- Carries the battery under a toy quadcopter; the owner changes the pack by hand, from the rear.
- Datum: craft centre, z = 0 at the arms' axes, nose toward -y; the ground is at z = -112.
- Pack: 34 x 100 x 26 mm, 190 g, front face at y = -43.5.
- Frame above: four bosses with faces at z = -6, at (±23.5, ±40), for 2 mm screws 8 mm long. Nothing else hangs below z = -5.3 over the pack.
- A 10 mm strap goes round pack and tray at y = 0.
- Load: about 8 N downward in a hard landing, including a 12 g camera.
- Leave at least 60 mm free above the ground.
- 20,000 a year; moulds without slides.

A box open at the rear lets the pack slide in. To keep it there, the floor ends in a lip 1.5 mm high, and the tray is 1.6 mm deeper than the pack so that the pack can be lifted over it. The play is 1 mm at each side and end.

ABS is tough enough for 8 N at a wall of 1.4 mm. Both flanks are cut away in the middle, where fingers grip the pack and the strap lies. With the rear open as well, the mould's parting line steps down through these gaps and needs no slide. Two windows of 24 x 24 mm lighten the floor.

The load leaves through four lugs 2.4 mm thick, each on a pair of gussets 11 mm deep, because the screws stand outside the walls. The floor's underside is at z = -35, which leaves 77 mm to the ground before the strap.

CAD program (build123d, mm):

```python
"""Battery tray."""

import math
from build123d import *

DRAFT = 1.5
WALL = 1.4
ROOT_R = 0.6
CLEAR = 2.2
PACK = (34, 100, 26)
PACK_FRONT = -43.5
TRAY_TOP, TRAY_PLAY, TRAY_REAR, TRAY_REAR_LEAN, TRAY_LUG_T, TRAY_LUG_D = -6, 1, 54, 10, 2.4, 7
TRAY_LIP, PACK_LIFT = (20, 1.5), 1.6  # the pack is lifted over a lip to go in
TRAY_FLOOR = TRAY_TOP - PACK[2] - PACK_LIFT
TRAY_GUSSET, TRAY_GUSSET_T = 11, 1  # a pair under each lug
TRAY_SCREWS = [(sx * 23.5, sy * 40) for sx in (-1, 1) for sy in (-1, 1)]
TRAY_GAP, TRAY_WINDOW, TRAY_WINDOW_Y = (32, 16), (24, 24), (-24, 29)  # open flanks and floor
STRAP_W = 10
STRAP_LUG = (45, 18)


def slope(degrees):
    return math.tan(math.radians(degrees))


def posts(spots, d, z0, z1, draft=0.0):
    """Bosses, pegs or holes of diameter d at z0, which narrow toward z1 by the draft."""
    high, planes = abs(z1 - z0), [Plane((x, y, z0), z_dir=(0, 0, z1 - z0)) for x, y in spots]
    return [Solid.make_cone(d / 2, d / 2 - high * slope(draft), high, p) if draft else Solid.make_cylinder(d / 2, high, p) for p in planes]


def block(x0, x1, half, z0, z1, draft=DRAFT):
    """A box from x0 to x1 and half to each side at z0, which narrows toward z1 by the draft."""
    way, high, long = math.copysign(1, z1 - z0), abs(z1 - z0), x1 - x0
    lean = high * slope(draft)
    return Solid.make_wedge(long, high, 2 * half, lean, lean, long - lean, 2 * half - lean, Plane((x0, way * half, z0), (1, 0, 0), (0, -way, 0)))


def tray_box(grow):
    """The battery's room, or with a wall's thickness the tray's outside; the rear is open, and its edges lean."""
    front, rear, floor = PACK_FRONT - TRAY_PLAY - grow, TRAY_REAR + (0 if grow else 10), TRAY_FLOOR - grow
    with BuildPart() as box:
        add(block(front, rear, PACK[0] / 2 + TRAY_PLAY + grow, floor, TRAY_TOP, -1).rotate(Axis.Z, 90))
        fillet([e for e in box.edges() if e.center().Z < TRAY_TOP - 1 and e.center().Y < rear - 1], ROOT_R + grow)
        split(bisect_by=Plane((0, rear, floor), z_dir=(0, -1, -slope(TRAY_REAR_LEAN))))
    return box.part


def tray_flanks():
    """The opening in both flanks, where the strap lies and fingers grip the pack."""
    with BuildPart() as gap:
        with BuildSketch(Plane.YZ):
            Polygon((-TRAY_GAP[1], TRAY_FLOOR), (TRAY_GAP[1], TRAY_FLOOR), (TRAY_GAP[0], TRAY_TOP), (-TRAY_GAP[0], TRAY_TOP), align=None)
        extrude(amount=PACK[1], both=True)
    return gap.part


def tray_gussets():
    x, y, flank, under = *TRAY_SCREWS[-1], PACK[0] / 2 + TRAY_PLAY + WALL, TRAY_TOP - TRAY_LUG_T
    with BuildPart() as gusset:
        with BuildSketch(Plane.XZ):
            Polygon((-x, under), (-flank, under - TRAY_GUSSET), (flank, under - TRAY_GUSSET), (x, under), align=None)
        extrude(amount=TRAY_GUSSET_T / 2, both=True)
        add(block(-2 * x, 2 * x, TRAY_GUSSET_T / 2, under, under - TRAY_GUSSET, 0.75), mode=Mode.INTERSECT)
    return [Pos(0, end * y + side * (TRAY_LUG_D - TRAY_GUSSET_T) / 2, 0) * gusset.part for end in (-1, 1) for side in (-1, 1)]


lip = PACK_FRONT + PACK[1] + TRAY_PLAY
with BuildPart() as tray:
    add(tray_box(WALL))
    with BuildSketch(Plane.XY.offset(TRAY_TOP)):
        for y in {y for _, y in TRAY_SCREWS}:
            with Locations((0, y)):
                SlotCenterToCenter(2 * TRAY_SCREWS[-1][0], TRAY_LUG_D)
    extrude(amount=-TRAY_LUG_T)
    add(tray_gussets())
    add(tray_box(0), mode=Mode.SUBTRACT)
    add(tray_flanks(), mode=Mode.SUBTRACT)
    with BuildSketch(Plane.XY.offset(TRAY_FLOOR)):
        RectangleRounded(*STRAP_LUG, 3)
        with Locations((0, lip + WALL)):
            Rectangle(TRAY_LIP[0], TRAY_LIP[0] / 2, align=(Align.CENTER, Align.MAX))
    extrude(amount=-WALL)
    add(block(lip, lip + WALL, TRAY_LIP[0] / 2, TRAY_FLOOR, TRAY_FLOOR + TRAY_LIP[1]).rotate(Axis.Z, 90))
    with BuildSketch(Plane.XY.offset(TRAY_FLOOR)):
        with Locations(*((0, y) for y in TRAY_WINDOW_Y)):
            RectangleRounded(*TRAY_WINDOW, 5)
        with GridLocations(PACK[0] + 2, 0, 2, 1):
            RectangleRounded(2, STRAP_W + 1.5, 0.5)
    extrude(amount=-WALL, mode=Mode.SUBTRACT)
    add(posts(TRAY_SCREWS, CLEAR, TRAY_TOP, TRAY_TOP - TRAY_LUG_T), mode=Mode.SUBTRACT)

result = tray.part
```
